This piece closes the rear of a servo motor, carries the rear bearing and holds the encoder. Take z = 0 at its joint with the body, +z into the motor.

The body has a 122 mm bore, M6 threads at (-37, 57) and its quarter turns, and a 6.2 mm hole for a dowel at (37, 57). The bearing is 17 x 40 x 12, from z = -3 to 9. Its outer ring must slide, pushed forward by a wave washer that needs 2 mm and gives 113 N. The shaft loads it with 267 N sideways.

At z = -10 a cover with an 80 mm bore fits over the back, on M4 screws at (±33.5, ±33.5). The encoder's plate takes M3 screws at x = ±30 on a flat, bare face there. A 13 mm shaft passes through. Inside, a connector comes down to z = 6.8 between 36 and 52 mm from the axis. Coolant must stay out at both joints. Stay within 130 mm square. 10,000 a year.

Bosses, ribs and two spigots on one plate call for a die casting, in A380, with only fits, joint faces and screw holes machined.

The bearing seat is bored to 40.02 mm, so the outer ring slides. It is 14.5 mm deep: 2 for the washer, 12 for the bearing and 0.5 for the chamfer. The hub round it is about 4.5 mm thick and ties into a 3.5 mm web with eight ribs, which carry the side load out to the rim.

Each joint has a 5 mm spigot with 0.04 mm of play and a groove for a 1.5 mm O-ring. The M6 screws stand outside that seal. The M4 and M3 threads lie inside the plan of the web, so I put bosses behind them and keep the holes blind; nothing leaks along a thread.

The M6 heads sit in notches 4 mm deep in the back. The encoder's face is turned 70 mm across and left bare, so its plate sits flat and earthed.

CAD program (build123d, mm):

```python
"""Rear shield."""

import functools
from math import cos, radians, sin, tan
from build123d import *

FRAME = 130
HALF = FRAME / 2
FLAT = 85  # each side, between the corner recesses
WAIST = 129  # across the floors of the corner recesses
EDGE_R = 1
BORE = 122
REAR_JOINT = -102
PORT_AT = (-37, 57)  # one of four screw ports, in a pinwheel
DOWEL_D = 6
DOWEL_LENGTH = 10
SPIGOT_H, SPIGOT_PLAY, SPIGOT_IN = 5, 0.04, 57
GLAND_W = 2.15
GLAND_DEPTH = 1.15
GLAND_FROM = 1.35
STOCK, DRAFT, CORE_DRAFT, ROOT_R = 0.5, 1, 3, 0.6  # die castings
CHAMFER, NOSE = 0.5, 0.4
EDGE_BREAK = 0.3  # on the open edges of turned faces
CAST_BREAK = EDGE_BREAK + STOCK  # the die forms it, so much deeper
CLEARANCE = {2.5: 2.9, 3: 3.4, 4: 4.5, 6: 6.6}
PITCH = {2.5: 0.45, 3: 0.5, 4: 0.7, 6: 1}
RIB_W = 3
SHIELD_T = 10
NOTCH_FROM, NOTCH_DEPTH = (30.5, 50.3), 4  # seats of the frame screws
REAR_BEARING, REAR_BEARING_Z = (17, 40, 12), -105  # 6203
WAVE_ROOM, SLIDING_FIT, SHIELD_HOLE = 2, 0.02, 27
SHIELD_WEB, SHIELD_HUB, SHIELD_POCKET = 3.5, 24.5, 2.5
ENCODER_CIRCLE, ENCODER_SCREWS, ENCODER_SEAT = 60, (0, 180), 70  # the spring plate's screws, on a bare turned face
COVER_SCREWS = 67
COVER_BORE = 80


def polar(r, angle):
    return r * cos(radians(angle)), r * sin(radians(angle))


def turned(point, angle):
    c, s = polar(1, angle)
    return point[0] * c - point[1] * s, point[0] * s + point[1] * c


def four(point):
    return [turned(point, 90 * k) for k in range(4)]


def square(side):
    return four((side / 2, side / 2))


def lean(depth, angle):
    return depth * tan(radians(angle))


PORTS = four(PORT_AT)
SPARE_PORTS = four((-PORT_AT[0], PORT_AT[1]))
DOWEL_AT = SPARE_PORTS[0]
ENCODER_HOLES = [polar(ENCODER_CIRCLE / 2, a) for a in ENCODER_SCREWS]


def outline(corners, plane=Plane.XY):
    """A face through corners (a, b) or (a, b, radius)."""
    with BuildSketch(plane) as face:
        Polygon(*[c[:2] for c in corners], align=None)
        for corner in corners:
            if len(corner) > 2:
                fillet(face.vertices().sort_by_distance((*corner[:2], 0))[0], corner[2])
    return face.sketch


def section(corners):
    """Half a section through the axis, from corners (r, z) or (r, z, radius)."""
    return outline(corners, Plane.XZ)


def inside_corners(part):
    """The edges at which two faces meet in a hollow corner."""
    sides = {}
    for face in part.faces():
        for edge in face.edges():
            sides.setdefault(edge, []).append((face.normal_at(edge @ 0.5), edge % 0.5))
    return ShapeList(edge for edge, ((normal, way), *others) in sides.items() if others and normal.cross(way).dot(others[0][0]) > 0.25)


def blind_hole(d, depth, drill, drill_depth, point=0.3):
    """A thread or seat of d, on the hole of its drill, from z = 0 down."""
    with BuildPart() as hole:
        revolve(section([(0, 0), (d / 2, 0), (d / 2, -depth), (drill / 2, -depth), (drill / 2, -drill_depth), (0, -drill_depth - point * drill)]))
    return hole.part


def tapped(d, depth):
    return blind_hole(d, depth, d - PITCH[d], depth + 3 * PITCH[d])


def dowel_hole():
    return blind_hole(DOWEL_D, DOWEL_LENGTH / 2, DOWEL_D - 0.2, DOWEL_LENGTH / 2 + 0.6, point=0)


def boss(d, height):
    """A drafted boss standing on z = 0, d across at its top."""
    with BuildPart() as cone:
        Cone(d / 2 + lean(height, CORE_DRAFT), d / 2, height, align=(Align.CENTER, Align.CENTER, Align.MIN))
    return cone.part


def rim_break(openings, way):
    """The chamfer round cored openings that are sketched on a face's stock; way is +1 or -1 along z, into the casting."""
    with BuildPart() as flare:
        for opening in openings.faces():
            extrude(Face(opening.outer_wire().offset_2d(CAST_BREAK)), CAST_BREAK + 0.2, dir=(0, 0, way), taper=45)
    return flare.part


def spigot_stock(d, face, way, outer):
    """What the lathe takes off round a spigot for a bore of d, with its O-ring groove; way is +1 or -1 along z."""
    r = (d - SPIGOT_PLAY) / 2
    root = d / 2 - GLAND_DEPTH
    corners = [(outer, 0), (r, 0, NOSE), (r, GLAND_FROM), (root, GLAND_FROM), (root, GLAND_FROM + GLAND_W), (r, GLAND_FROM + GLAND_W),
               (r, SPIGOT_H - CHAMFER), (r - CHAMFER, SPIGOT_H), (r - 7, SPIGOT_H), (r - 7, SPIGOT_H + 1), (outer, SPIGOT_H + 1)]
    return section([(c[0], face + way * c[1], *c[2:]) for c in corners])


def frame_outline(z=0):
    """The body's cross: four flats, and corners recessed for the mounting bolts."""
    with BuildSketch(Plane.XY.offset(z)) as cross:
        Rectangle(FRAME, FLAT)
        Rectangle(FLAT, FRAME)
        Circle(WAIST / 2)
        fillet(cross.vertices(), EDGE_R)
    return cross.sketch


REAR_SEAT = (REAR_BEARING_Z - REAR_JOINT - WAVE_ROOM, REAR_BEARING_Z - REAR_JOINT + REAR_BEARING[2] + CHAMFER)  # floor and mouth
COVER_THREAD, ENCODER_THREAD = 8, 7  # depths in the shield


def back_pockets():
    """Cored out of the shield's back along its rim"""
    with BuildSketch(Plane.XY.offset(-SHIELD_T - STOCK)) as pockets:
        Rectangle(FRAME - 6, FLAT - 6)
        Rectangle(FLAT - 6, FRAME - 6)
        Circle(SPIGOT_IN + 1.8, mode=Mode.SUBTRACT)
        with Locations(*[Rot(Z=turn) * Pos(3 - NOTCH_FROM[0], HALF) for turn in range(0, 360, 90)]):
            Rectangle(15, 45, align=(Align.MAX, Align.CENTER), mode=Mode.SUBTRACT)
        fillet(pockets.vertices(), 1.5)
    return pockets.sketch


def screw_notches(z):
    """The seats of the frame screws, as wide as their draft makes them at z."""
    more = lean(NOTCH_DEPTH - SHIELD_T - z, CORE_DRAFT)
    with BuildSketch(Plane.XY.offset(z)) as notches:
        with Locations(*[Rot(Z=turn) for turn in range(0, 360, 90)]), Locations((more - NOTCH_FROM[0], NOTCH_FROM[1] - more)):
            RectangleRounded(22, 22, 6 + more, align=(Align.MAX, Align.MIN))
    return notches.sketch


@functools.cache
def shield_casting():
    back, web, seat = -SHIELD_T - STOCK, SHIELD_WEB - SHIELD_T, REAR_BEARING[1] / 2
    floor, mouth = REAR_SEAT
    spigot, cover, top = BORE / 2 + STOCK, COVER_BORE / 2 + STOCK, SPIGOT_H + STOCK
    with BuildPart() as casting:
        extrude(frame_outline(STOCK), back - STOCK, taper=DRAFT)
        chamfer(casting.edges().group_by(Axis.Z)[0], CAST_BREAK)
        extrude(screw_notches(NOTCH_DEPTH - SHIELD_T), -NOTCH_DEPTH - 1, taper=-CORE_DRAFT, mode=Mode.SUBTRACT)
        revolve(section([(0, top), (spigot - 0.1, top), (spigot + 0.1, 0), (cover + 0.1, -SHIELD_T), (cover - 0.1, -SHIELD_T - top), (0, -SHIELD_T - top)]))
        # Encoder seat, motor room and bearing hub
        revolve(section([(0, back), (cover - 5, back, 1), (cover - 4.6, -SHIELD_T - top), (0, -SHIELD_T - top)]), mode=Mode.SUBTRACT)
        revolve(section([(SPIGOT_IN + 0.3, top), (SPIGOT_IN - 0.3, web, 2), (0, web), (0, top)]), mode=Mode.SUBTRACT)
        revolve(section([(0, web - 1), (SHIELD_HUB + 3, web - 1), (SHIELD_HUB + 3, web), (SHIELD_HUB + 0.6, web, 1.5), (SHIELD_HUB, mouth + STOCK), (0, mouth + STOCK)]))
        with BuildSketch(Plane.XY.offset(web - 1)):
            with PolarLocations(40.5, 8):
                Rectangle(36, RIB_W + 0.6)
        extrude(amount=7, taper=CORE_DRAFT)
        with BuildSketch(Plane.XY.offset(web - 1)):
            with Locations(*[Rot(Z=turn) * Pos(ENCODER_CIRCLE / 2 + 4, 0) for turn in ENCODER_SCREWS]):
                SlotOverall(13, 8, align=(Align.MAX, Align.CENTER))
        extrude(amount=9, taper=CORE_DRAFT)
        extrude(back_pockets(), SHIELD_POCKET + STOCK, taper=CORE_DRAFT, mode=Mode.SUBTRACT)
        with Locations(*[(x, y, web - 1) for x, y in square(COVER_SCREWS)]):
            add(boss(8, 5 - web))
        revolve(section([(0, mouth + STOCK), (seat - 0.25, mouth + STOCK), (seat - 0.85, floor + STOCK, 0.8), (SHIELD_HOLE / 2 + 0.15, floor + STOCK),
                         (SHIELD_HOLE / 2 - 0.15, back), (0, back)]), mode=Mode.SUBTRACT)
        fillet(inside_corners(casting.part), ROOT_R)
        for openings in (back_pockets(), screw_notches(back)):
            add(rim_break(openings, 1), mode=Mode.SUBTRACT)
    return casting.part


seat, (floor, mouth) = (REAR_BEARING[1] + SLIDING_FIT) / 2, REAR_SEAT  # the outer ring slides
with BuildPart() as shield:
    add(shield_casting())
    revolve(spigot_stock(BORE, 0, 1, FRAME), mode=Mode.SUBTRACT)
    revolve(spigot_stock(COVER_BORE, -SHIELD_T, -1, FRAME), mode=Mode.SUBTRACT)
    revolve(section([(0, -SHIELD_T), (ENCODER_SEAT / 2, -SHIELD_T, NOSE), (ENCODER_SEAT / 2, -SHIELD_T - 2), (0, -SHIELD_T - 2)]), mode=Mode.SUBTRACT)
    revolve(section([(0, floor), (seat, floor, NOSE), (seat, mouth - CHAMFER), (seat + CHAMFER, mouth), (30, mouth), (30, mouth + 1), (0, mouth + 1)]), mode=Mode.SUBTRACT)
    with Locations(*PORTS):
        Hole(CLEARANCE[6] / 2)
    for places, d, depth in ((square(COVER_SCREWS), 4, COVER_THREAD), (ENCODER_HOLES, 3, ENCODER_THREAD)):
        with Locations(*[Location((x, y, -SHIELD_T), (180, 0, 0)) for x, y in places]):
            add(tapped(d, depth), mode=Mode.SUBTRACT)
    with Locations(DOWEL_AT):
        add(dowel_hole(), mode=Mode.SUBTRACT)

result = shield.part
```
